At the swinging front bumper of a driverless cart, one fixed bracket must hold everything that works with it. Here x is from the middle, y forwards from the bumper plate's front face at rest, and z from the floor.

- Fixed to: the underside of the cart's front ledge, z 177, y 7 to 47.
- Two rubber buffers, 5 mm thick with M5 studs, at x ±82, z 83. The plate rests against them.
- A proximity switch, M12 × 1, at x 57, z 83, facing the plate.
- Two tension springs, hooked to the plate at x ±114, z 83, and 79 mm long at rest. They pull with up to 40 N each.
- A laser scanner of 0.8 kg, 80 wide, 75 deep, z 75 to 170. Four M5 screws at x ±25, z 105 and 155; lead at x 0, z 130. It looks forwards and sideways at z 144, and nothing may block that view.
- 100 a year, indoors.

All the neighbours except the springs' far ends can share one upright wall, so I fold the bracket from a single 3 mm S235 blank. A flange at the top laps 30 mm of the ledge and is welded there.

The wall's rear face is at y 5, the thickness of the buffers. The scanner screws to its front face, with its lead through a 14 mm bushing hole.

The springs need an anchor 79 mm ahead of the plate. Two arms fold forwards from the wall's ends and turn outwards into tabs with 4 mm hook holes. The arms are only 26 mm high and end at z 96, which is 48 mm below the scanner's plane. Full-height sides would have blinded it.

Above the arms, the wall and its top flange end 8 mm short of the arms' outer faces, so that the arms fold freely.

CAD program (build123d, mm):

```python
"""Bumper stop. Welded under the front ledge; it carries the flap's buffers, its switch and the scanner, and its two ears take the springs' hooks."""

from build123d import *

SHEET = 3
RELIEF = 2
CLEAR = {3: 3.4, 4: 4.5, 5: 5.5, 6: 6.6, 8: 9}  # ISO 273 medium
BUSHING_HOLE = 14
UP = (0, 0, 1)
RIGHT = (1, 0, 0)
SIDES = (-1, 1)
CASTER_H = 169
BAR_T = 8
EDGE_Z = CASTER_H + BAR_T
BRACKET_HALF, BRACKET_LOW, BRACKET_EAR, BRACKET_TAB = 100, 70, 26, 22
BUMPER_Z, BUMPER_BUFFER_X, BUMPER_BUFFER = 83, 82, (15, 5)
BOW_SPRING_X, BOW_SPRING_L, HOOK_HOLE = 114, 79, 4
SWITCH_X = 57
SCANNER_LEAD_Z = 130
SCANNER_SCREWS = [(x, z) for x in (-25, 25) for z in (105, 155)]


def level(z):
    return Plane.XY.offset(z)


def side_plane(x):
    return Plane.YZ.offset(x)


def end_plane(y):
    return Plane.XZ.offset(-y)


def outline(points, radius=0):
    """A polygon with rounded corners."""
    twice_area = sum(a[0] * b[1] - a[1] * b[0] for a, b in zip(points, points[1:] + points[:1]))
    with BuildSketch() as s:
        Polygon(*(points if twice_area > 0 else points[::-1]), align=None)
        if radius:
            fillet(s.vertices(), radius)
    return s.sketch


def folded(points, t, radius=None):
    """The section of folded sheet: one face runs through the points, and the metal lies to its left."""
    pts = [Vector(*p) for p in points]
    runs = [(b - a).normalized() for a, b in zip(pts, pts[1:])]
    lefts = [Vector(-r.Y, r.X) for r in runs]
    mitres = [lefts[0], *((a + b) / (1 + a.dot(b)) for a, b in zip(lefts, lefts[1:])), lefts[-1]]
    other = [p + m * t for p, m in zip(pts, mitres)]
    with BuildSketch() as s:
        add(outline([(p.X, p.Y) for p in pts + other[::-1]]))
        for k in range(1, len(pts) - 1):
            inner, outer = (other[k], pts[k]) if runs[k - 1].cross(runs[k]).Z > 0 else (pts[k], other[k])
            fillet(s.vertices().sort_by_distance(inner)[0], radius or t)
            fillet(s.vertices().sort_by_distance(outer)[0], (radius or t) + t)
    return s.sketch


def along_x(sketch, x0, x1, mode=Mode.ADD):
    """Extrudes a sketch in y and z."""
    extrude(side_plane(x0) * sketch, x1 - x0, dir=RIGHT, mode=mode)


def along_z(sketch, z0, z1, mode=Mode.ADD):
    extrude(level(z0) * sketch, z1 - z0, dir=UP, mode=mode)


def rounds(plane, points, d, start, end, mode=Mode.ADD):
    with Locations(plane.offset((start + end) / 2)), Locations(*points):
        Cylinder(d / 2, abs(end - start), mode=mode)


def holes(plane, points, d, reach=12):
    """Through holes in the wall that lies at the plane."""
    rounds(plane, points, d, -reach, reach, Mode.SUBTRACT)


BOW_HOOKS = [(s * BOW_SPRING_X, BUMPER_Z) for s in SIDES]

x, back, tab = BRACKET_HALF, BUMPER_BUFFER[1], BOW_SPRING_L + SHEET
face, web = end_plane(back + SHEET), x - 2 * SHEET - RELIEF
with BuildPart() as p:
    along_x(folded([(37, EDGE_Z), (back, EDGE_Z), (back, BRACKET_LOW)], SHEET), -web, web)
    along_z(folded([(-x - BRACKET_TAB, tab - SHEET), (-x, tab - SHEET), (-x, back), (x, back), (x, tab - SHEET), (x + BRACKET_TAB, tab - SHEET)], SHEET), BRACKET_LOW, BRACKET_LOW + BRACKET_EAR)
    holes(end_plane(tab), BOW_HOOKS, HOOK_HOLE, 4)
    holes(face, [(s * BUMPER_BUFFER_X, BUMPER_Z) for s in SIDES], 5, 4)
    holes(face, [(SWITCH_X, BUMPER_Z)], 12, 4)
    holes(face, SCANNER_SCREWS, CLEAR[5], 4)
    holes(face, [(0, SCANNER_LEAD_Z)], BUSHING_HOLE, 4)

result = p.part
```
